All power, signals and air enter a robot arm through one removable plate at the back of its base. The base offers a milled face 172 mm wide and 158 mm high round an opening of 136 × 114 mm. From the opening's centre, its M5 threads lie 77 mm to either side, at heights of -65, 0 and +65 mm, and a gasket lies between. The plate carries two connector housings of 43 × 140 mm, each with a body of 34 × 104 mm that passes through and four M4 screws on 32 × 130 mm. It also carries two M14 air unions with nuts 17 mm across flats. Each plug is pushed home with about 200 N, in a hall with oil mist; 400 plates are needed a year.

The housings are taller than the base's opening, so their M4 screws end over the casting's rim, where no nut fits. The plate must hold the threads itself. At 5 mm it gives seven turns of M4.

Mild steel S235, laser cut, tapped and zinc plated, suits a flat piece with many openings. The outline is 170 × 148 mm with 8 mm corners, which leaves the gasket an unbroken rim.

The two cutouts of 35 × 108 mm stand 42 mm either side of the middle. The 49 mm bar between them takes both air unions, one above the other 28 mm apart, with room for their nuts.

Two plugs pushed at once bend the plate across its opening: 200 × 26 = 5,200 N mm on the 32 mm of steel left beside a cutout and two of its threads. That is 5,200 / (32 × 5² / 6) = 39 MPa, well within mild steel.

The part in build123d (millimetres):

```python
"""Connector plate. The origin is the opening's centre, on the face against the gasket; z points out of the base and y points down, so both air unions lie below the centre."""

import math
from typing import NamedTuple
from build123d import *

LEAD_IN = 0.5  # chamfer on bores and spigots
PITCH = {3: 0.5, 4: 0.7, 5: 0.8, 6: 1, 8: 1.25, 10: 1.5, 12: 1.75}
CLEARANCE = {3: 3.4, 4: 4.5, 5: 5.5, 6: 6.6, 8: 9, 10: 11, 12: 13.5}
DRILL_POINT = 140
WAYS = {"+X": (1, 0, 0), "-X": (-1, 0, 0), "+Y": (0, 1, 0), "-Y": (0, -1, 0), "+Z": (0, 0, 1), "-Z": (0, 0, -1)}
UP = (Align.CENTER, Align.CENTER, Align.MIN)


class Holes(NamedTuple):
    """Holes in a face that looks toward way."""
    way: str
    at: list
    d: float
    depth: float
    thread: float = 0  # tapped so deep
    pitch: float = 0
    head: tuple = ()  # counterbore over the face: diameter, height
    reamed: bool = False
    point: float = DRILL_POINT


class Seat(NamedTuple):
    """A round recess or bore in a face that looks toward way."""
    way: str
    at: tuple
    d: float
    depth: float
    lead: float = LEAD_IN


class Groove(NamedTuple):
    """The groove of an O-ring in a face that looks toward way; d is its middle."""
    way: str
    at: tuple
    d: float
    width: float
    depth: float


class Flat(NamedTuple):
    """A milled face: all stock over it goes, within size."""
    way: str
    at: tuple
    size: tuple
    stock: float = 12


class Sheet(NamedTuple):
    """A piece of sheet that lies on z = 0; flanges fold up at a radius of one thickness."""
    t: float
    edge: list  # anticlockwise: corners (x, y), or circles (x, y, r)
    holes: list  # (x, y, d), or (x, y, d, travel along x) for a slot
    flanges: dict = {}  # number of the edge: height
    windows: list = []


def on(way, point=(0, 0, 0)):
    """The plane through point that looks toward way, which is the name of an axis or a direction."""
    return Plane(point, x_dir=(0, 1, 0) if "X" in way else (1, 0, 0), z_dir=WAYS[way]) if way in WAYS else Plane(point, z_dir=way)


def tapped(way, at, d, thread, pitch=0):
    pitch = pitch or PITCH[d]
    return Holes(way, at, d, thread + math.ceil(3 * pitch), thread, pitch)


def corners_of(x0, x1, y0, y1, r):
    """A rounded rectangle, as circles for outline."""
    return [(x0 + r, y0 + r, r), (x1 - r, y0 + r, r), (x1 - r, y1 - r, r), (x0 + r, y1 - r, r)]


def tangents(circles, inset=0):
    """Start, middle and end of the arc on each circle (x, y, r) of an anticlockwise outline; r < 0 is a hollow corner."""
    normals = [math.atan2(b[1] - a[1], b[0] - a[0]) - math.acos((a[2] - b[2]) / math.dist(a[:2], b[:2])) for a, b in zip(circles, circles[1:] + circles[:1])]
    arcs = []
    for k, (x, y, r) in enumerate(circles):
        sweep = (normals[k] - normals[k - 1]) % math.tau - math.tau * (r < 0)
        arcs.append([(x + (r - inset) * math.cos(a), y + (r - inset) * math.sin(a)) for a in (normals[k - 1], normals[k - 1] + sweep / 2, normals[k])])
    return arcs


def outline(circles, inset=0):
    """The face within arcs on those circles and the tangents between them."""
    arcs = tangents(circles, inset)
    return Face(Wire([e for a, b in zip(arcs, arcs[1:] + arcs[:1]) for e in (Edge.make_three_point_arc(*a), Edge.make_line(a[2], b[0]))]))


def section(profile):
    """Half a round piece, from corners (r, z) or (r, z, radius)."""
    face = Face(Wire.make_polygon([p[:2] for p in profile]))
    for p in profile:
        if len(p) > 2:
            face = face.fillet_2d(p[2], [min(face.vertices(), key=lambda v: math.dist((v.X, v.Y), p[:2]))])
    return Plane.XZ * face


def round_body(profile, plane=Plane.XY):
    return plane.location * Solid.revolve(section(profile), 360, Axis.Z)


def cutter(feature):
    """The shape that one hole, seat or groove takes away, pointing down from the origin."""
    r = feature.d / 2
    if isinstance(feature, Groove):
        return tube(feature.d + feature.width, feature.d - feature.width, -feature.depth, 0)
    if isinstance(feature, Seat):
        mouth = [(r, -feature.lead), (r + feature.lead, 0)] if feature.lead else [(r, 0)]
        return round_body([(0, -feature.depth), (r, -feature.depth), *mouth, (0, 0)])
    core = r - feature.pitch / 2
    wall = [(core, -feature.thread), (r, -feature.thread)] if feature.thread else []
    top = [(r, 0), (feature.head[0] / 2, 0), (feature.head[0] / 2, feature.head[1]), (0, feature.head[1])] if feature.head else [(r, 0), (0, 0)]
    return round_body([(0, -feature.depth - core / math.tan(math.radians(feature.point / 2))), (core, -feature.depth), *wall, *top])


def machine(*features):
    """Cuts flats, seats, grooves and holes into the part that is being built."""
    for feature in features:
        with Locations(*[on(feature.way, p).location for p in (feature.at if isinstance(feature, Holes) else [feature.at])]):
            if isinstance(feature, Flat):
                Box(*feature.size, feature.stock, align=UP, mode=Mode.SUBTRACT)
            else:
                add(cutter(feature), mode=Mode.SUBTRACT)


def sheet_metal(sheet, *features):
    """A sheet piece with its holes and flanges."""
    t = sheet.t
    with BuildPart() as part:
        with BuildSketch():
            add(outline(sheet.edge)) if len(sheet.edge[0]) == 3 else Polygon(*sheet.edge, align=None)
            for x, y, d, *travel in sheet.holes:
                with Locations((x, y)):
                    SlotCenterToCenter(travel[0], d, mode=Mode.SUBTRACT) if travel else Circle(d / 2, mode=Mode.SUBTRACT)
            for window in sheet.windows:
                add(outline(window), mode=Mode.SUBTRACT)
        extrude(amount=t)
        for k, height in sheet.flanges.items():
            start, run = Vector(sheet.edge[k]), Vector(sheet.edge[k + 1]) - Vector(sheet.edge[k])
            with BuildSketch(Plane(start, x_dir=(run.Y, -run.X, 0), z_dir=-run)):
                with BuildLine():
                    Polyline((t, 2 * t), (t, height), (2 * t, height), (2 * t, 2 * t))
                    RadiusArc((2 * t, 2 * t), (0, 0), 2 * t)
                    Line((0, 0), (0, t))
                    RadiusArc((0, t), (t, 2 * t), -t)
                make_face()
            extrude(amount=-run.length)
        machine(*features)
    return part.part


PANEL_W = 170
PANEL_H = 148
PANEL_T = 5
PANEL_POINTS = [(y, z) for y in (-77, 77) for z in (-65, 0, 65)]
SOCKET_Y, SOCKET_CUTOUT, SOCKET_HOLES = (-42, 42), (35, 108), (32, 130)  # heavy-duty connector, size 24B
SOCKET_POINTS = [(y + u * SOCKET_HOLES[0] / 2, v * SOCKET_HOLES[1] / 2) for y in SOCKET_Y for u in (-1, 1) for v in (-1, 1)]
AIR_POINTS, UNION_NUT = [(0, 30), (0, 2)], (14, 17, 4)  # thread, across flats, height
PANEL_HOLES = [(x, y, CLEARANCE[5]) for x, y in PANEL_POINTS]
CONNECTOR_PLATE = Sheet(PANEL_T, corners_of(-PANEL_W / 2, PANEL_W / 2, -PANEL_H / 2, PANEL_H / 2, 8), PANEL_HOLES + [(x, y, UNION_NUT[0] + 0.5) for x, y in AIR_POINTS],
                        windows=[corners_of(x - SOCKET_CUTOUT[0] / 2, x + SOCKET_CUTOUT[0] / 2, -SOCKET_CUTOUT[1] / 2, SOCKET_CUTOUT[1] / 2, 2) for x in SOCKET_Y])
SOCKET_THREADS = tapped("+Z", [(x, y, PANEL_T) for x, y in SOCKET_POINTS], 4, PANEL_T + 2)


def tube(outer, inner, start, end):
    return round_body([(inner / 2, start), (outer / 2, start), (outer / 2, end), (inner / 2, end)])


result = sheet_metal(CONNECTOR_PLATE, SOCKET_THREADS)
```
